On the lid of a robot vacuum cleaner, one spot must say "press here". A push of 3 N there works the latch below.

The lid has a shallow oval recess for this piece: 44.3 mm across by 28.3 mm lengthwise, 0.7 mm deep, centred 134 mm behind the robot's upright axis. Its floor runs parallel to the lid's domed face. That face is an arc of 1,600 mm radius out to 131.1 mm from the axis, and of 61.5 mm beyond. Two small openings in the recess, left by the lid's tool around y = 141, must be hidden.

The lid is painted in changing colours; this spot should stand out from all of them. Expect fingers, cleaning cloths and several thousand pushes. Volume: 50,000 a year.

This is an inlay that marks a place, hides two openings and passes 3 N into the lid. It needs no strength of its own, so I mould it in ABS and paint it silver, which contrasts with any coloured lid.

The oval measures 44 by 28 mm and has 0.15 mm of play all round in its recess. It is 1.1 mm thick: 0.7 mm fills the recess and 0.4 mm stands proud, so that a finger finds it without looking.

Both faces follow the lid's dome. The pad so bears on the whole floor of the recess, and glue holds it there. Over the two openings it simply spans the gap. No pins or clips are needed to hold it, which keeps the tool to two plain halves, with the gate at the side.

A plain oval also drops into its recess turned end for end. The dome bends more sharply toward the rear, so a reversed plain pad stands about 0.5 mm off the floor at one end. The underside therefore has a rib 0.6 mm thick lengthwise, 4 mm wide across and 2 mm deep, 8.8 mm behind the oval's centre. It enters the rear one of the two openings, which is 2 mm by 5.7 mm, ends 2 mm above the latch's jaws, and lets the pad seat only the right way round. On a reversed pad the rib lands on the solid floor and holds one end up by 2 mm, well out of the 0.7 mm recess; a rib 1 mm deep leaves that end just inside it. The rib draws straight out of the tool, and at little over half the pad's thickness it leaves hardly a sink mark.

The model, in CadQuery:

```python
"""Push pad."""

import math
import cadquery as cq

SEAM = 41
CROWN = 82
DRAFT = 1.0
DOME = [(1600, 4.7), (61.5, 37), (4, 89)]  # arcs from the crown outward: radius, slope at the end
PUSH_PAD = (134, 44, 28)  # y, width, length
PAD_RIB = (142.8, 4, 0.6)  # y, width, thickness
PAD_RIB_Z = (74.2, 71.8)  # levels of its root, inside the pad, and of its tip, 2 mm under the pad


def dome(depth=0.0):
    """The body's domed shape, so far under its skin."""
    x, z, slope = 0, CROWN - depth, 0
    profile = cq.Workplane("XZ").moveTo(x, z)
    for radius, end in DOME:
        r = radius - depth
        start, middle, stop = (math.radians(a) for a in (slope, (slope + end) / 2, end))
        cx, cz = x - r * math.sin(start), z - r * math.cos(start)
        x, z = cx + r * math.sin(stop), cz + r * math.cos(stop)
        profile = profile.threePointArc((cx + r * math.sin(middle), cz + r * math.cos(middle)), (x, z))
        slope = end
    foot = x + (z - SEAM + 4) * math.tan(math.radians(90 - slope))
    return (
        profile.lineTo(foot, SEAM - 4)
        .lineTo(0, SEAM - 4)
        .close()
        .revolve(360, (0, 0, 0), (0, 1, 0))
    )


def layer(outline, top, bottom):
    """What lies inside the outline between two depths under the skin."""
    return outline.extrude(CROWN + 10 - SEAM).intersect(dome(top)).cut(dome(bottom))


push_pad_outline = cq.Workplane("XY", origin=(0, PUSH_PAD[0], SEAM)).ellipse(PUSH_PAD[1] / 2, PUSH_PAD[2] / 2)
inlay = layer(push_pad_outline, -0.4, 0.7)

# enters the lid's rear opening, so that the pad seats only one way round
pad_rib = (
    cq.Workplane(cq.Plane((0, PAD_RIB[0], PAD_RIB_Z[0]), (1, 0, 0), (0, 0, -1)))
    .rect(PAD_RIB[1], PAD_RIB[2])
    .extrude(PAD_RIB_Z[0] - PAD_RIB_Z[1], taper=DRAFT)
)

result = inlay.union(pad_rib)
```
